Please design the wall that ties together the frame of a film carriage, which climbs a mast on a chain.

Heights are from the top of the carriage's base, distances from the mast's centre. The wall stands on the base and meets the deck's underside at 550 mm. Two side plates, 190 mm apart inside, run along its edges. The lugs for the chain and for a fall catch are welded to its mast side, which must lie at 120 mm. A film roller turns behind it, with its surface at 145 mm. One M6 screw comes down through the deck, 20 mm off the middle and 125 mm from the mast's centre.

The chain pulls with up to 2.7 kN, 41 mm from the mast's centre, on a lug that runs from 100 to 182 mm up, near the middle of the wall's width. One per machine, 40 a year.

The chain pulls 79 mm in front of the wall, so the lug tries to tear out at one end and press in at the other: 2.7 kN x 79 mm = 213 N m, or about 3.9 kN each way, two thirds of its 82 mm apart.

A plain plate of mild steel, 190 x 550 x 10 mm, fills the space between base, deck and sides. Welded along all its edges but the top, it also keeps the carriage square. If a 100 mm strip of it carries the lug between the side plates, the bending is 3.9 kN x 190 / 8 = 93 N m, and the stress about 56 MPa.

The 10 mm also leaves room for an M6 thread in the top edge, with 2 mm of steel on each side. The rear face lies at 130 mm, 15 mm clear of the film roller.

The plate is laser-cut, and the edge hole is drilled in a jig.

The model, in build123d:

```python
"""Carriage back, drawn lying flat: x runs across its width from the middle, y is the height above the shop floor, with the top of the base at 544, and z runs from the rear face toward the mast."""

from itertools import pairwise
from build123d import *

ADD = Mode.ADD
CUT = Mode.SUBTRACT
THROUGH = (-4000, 4000)
CENTRE = [(0, 0)]
BOTH = (1, -1)


def ends(size):
    """A size about zero, or a pair, as (from, to)."""
    return tuple(sorted(size)) if isinstance(size, tuple) else (-size / 2, size / 2)


BASE_Z, DECK_Z, PLATE_T = 532, 1094, 12
FLOOR_Z = BASE_Z + PLATE_T
SIDE_Y = 95
SIDE_T = 10
BACK_X = -130
DECK_SCREWS = [(x, side * (SIDE_Y + SIDE_T / 2)) for x in (-128, -85) for side in BOTH] + [(BACK_X + SIDE_T / 2, -20)]


def pull(sketch, span, axis="z", mode=ADD):
    low, high = ends(span)
    plane = {"x": Plane.YZ.offset(low), "y": Plane.XZ.offset(-high), "z": Plane.XY.offset(low)}[axis]
    extrude(sketch.moved(plane.location), amount=high - low, dir=plane.z_dir, mode=mode)


def outline(points):
    """A polygon; a third number rounds that corner."""
    with BuildSketch() as sketch:
        turn = sum(a[0] * b[1] - a[1] * b[0] for a, b in pairwise([*points, points[0]]))
        Polygon(*[q[:2] for q in (points if turn > 0 else points[::-1])], align=None)
        for x, y, r in (q for q in points if len(q) == 3 and q[2]):
            fillet(sketch.vertices().sort_by_distance((x, y, 0))[0], r)
    return sketch.sketch


def profile(points, span, axis="z", mode=ADD):
    pull(outline(points), span, axis, mode)


def block(u, v, span, r=0, axis="z", mode=ADD):
    (u0, u1), (v0, v1) = ends(u), ends(v)
    profile([(u0, v0, r), (u1, v0, r), (u1, v1, r), (u0, v1, r)], span, axis, mode)


def rounds(d, span, points=CENTRE, axis="z", mode=ADD):
    with BuildSketch() as sketch:
        with Locations(*points):
            Circle(d / 2)
    pull(sketch.sketch, span, axis, mode)


def holes(d, points=CENTRE, span=THROUGH, axis="z"):
    rounds(d, span, points, axis, CUT)


with BuildPart() as p:
    block(2 * SIDE_Y, (FLOOR_Z, DECK_Z), (0, SIDE_T))
    holes(6, [(DECK_SCREWS[-1][1], SIDE_T / 2)], (DECK_Z - 17, DECK_Z), "y")

result = p.part
```
